Wanted: a hand-turned cap that clamps a plastic hose barb onto a glass neck. Each condenser uses two, which makes 4,000 a year.

The datum is the glass rim, with distances measured along the neck's axis. The neck has a GL14 thread, 14 × 2.5 mm, running 10.5 mm back from the rim. The barb's flange, 11.6 mm across, has its outer face 4.1 mm beyond the rim when tight. The cap presses on that face. The barb's 8.4 mm shank goes out through the cap, which must turn freely round it so that the hose does not twist.

A rubber ring under the flange pushes back with about 90 N for as long as the fitting is closed. At least three turns of thread should engage. Users may apply 0.8 N·m with wet fingers, and a hose can pull 50 N outward. Caps are autoclaved at 121 °C, loosened.

The push never lets up, so creep decides the material: PBT with 30% glass holds a thread better than an unfilled plastic and bears 121 °C. The cap is injection moulded, with a core that unscrews from the thread.

It is 17 mm high and 19 mm across, with a ceiling 2.5 mm thick. The thread starts 2 mm inside the mouth, so the wider mouth finds the neck first. When tight, 8.4 mm of thread engages, or 3.4 turns. A 9 mm hole leaves 0.3 mm round the barb's shank, and still gives the ceiling a ring more than 1 mm wide to press on the flange.

For wet fingers, thirty shallow flutes leave ribs along the skirt. At 9.5 mm radius, 0.8 N·m needs 84 N of grip force round the cap. The flutes follow the mould's pull and the outside has 1° of draft. A 20 mm rim stiffens the mouth.

CAD program (OpenSCAD, mm):

```openscad
// Cap. GL14 cap; its ceiling presses the barb's flange onto the gasket.
// Z = 0 is the cap's mouth, 10.4 mm behind the glass rim when tight; Z runs outward along the neck's axis.

$fn = 96;

THREAD_R = 7;
CAP_R = 9.5;
CAP_H = 17;
CAP_EDGE = 1.3;
CAP_RIM_R = 10;
CAP_RIM_H = 1.5;
DRAFT = 1;
CAP_MOUTH_R = 7.6;
CAP_MOUTH_H = 2;
FLUTES = 30;
FLUTE_R = 0.6;
FLUTE_DEPTH = 0.4;
FLUTE_Z = 3;
CAP_TOP = 2.5;
CAP_HOLE_R = 4.5;

function xy(p) = [p[0], p[1]];
function unit(v) = v / norm(v);

// The arc of radius r that rounds corner b, between its neighbours a and c.
function arc(a, b, c, r) =
    let (
        u = unit(a - b),
        v = unit(c - b),
        half = acos(u * v) / 2,
        centre = b + unit(u + v) * r / sin(half),
        start = b + u * r / tan(half) - centre,
        from = atan2(start[1], start[0]),
        sweep = (180 - 2 * half) * sign(cross(-u, v)),
        steps = ceil(abs(sweep) / 12)
    )
    [for (i = [0 : steps]) centre + r * [cos(from + sweep * i / steps), sin(from + sweep * i / steps)]];

// A section's points are [r, z], or [r, z, radius] for a rounded corner.
function rounded(section) =
    let (n = len(section))
    [for (i = [0 : n - 1])
        let (p = section[i])
        each len(p) == 3
            ? arc(xy(section[(i + n - 1) % n]), xy(p), xy(section[(i + 1) % n]), p[2])
            : [p]];

// A closed half section, with its corners rounded, revolved about Z.
module turned(section) {
    rotate_extrude()
        polygon(rounded(section));
}

// All that lies between a profile and the axis.
module solid(profile) {
    turned(concat([[0, profile[0][1]]], profile, [[0, profile[len(profile) - 1][1]]]));
}

lean = tan(DRAFT);
ceiling = CAP_H - CAP_TOP;

outside = [
    [CAP_RIM_R, 0],
    [CAP_RIM_R - lean * CAP_RIM_H, CAP_RIM_H, 0.6],
    [CAP_R, CAP_RIM_H + 0.7, 0.6],
    [CAP_R - lean * CAP_H, CAP_H, CAP_EDGE]
];
inside = [
    [CAP_MOUTH_R, 0],
    [CAP_MOUTH_R - lean * CAP_MOUTH_H, CAP_MOUTH_H - 0.6, 0.6],
    [THREAD_R, CAP_MOUTH_H],
    [THREAD_R, ceiling, 0.6],
    [CAP_HOLE_R + lean * CAP_TOP, ceiling],
    [CAP_HOLE_R, CAP_H]
];

module flute() {
    rotate([0, -DRAFT, 0])
        solid([[FLUTE_R, 0, FLUTE_R - 0.1], [FLUTE_R + lean * CAP_H / 2, CAP_H]], $fn = 24);
}

module cap() {
    difference() {
        turned(concat(outside, [for (i = [len(inside) - 1 : -1 : 0]) inside[i]]));
        for (i = [0 : FLUTES - 1])
            rotate([0, 0, i * 360 / FLUTES])
                translate([CAP_R + FLUTE_R - FLUTE_DEPTH, 0, FLUTE_Z])
                    flute();
    }
}

cap();
```
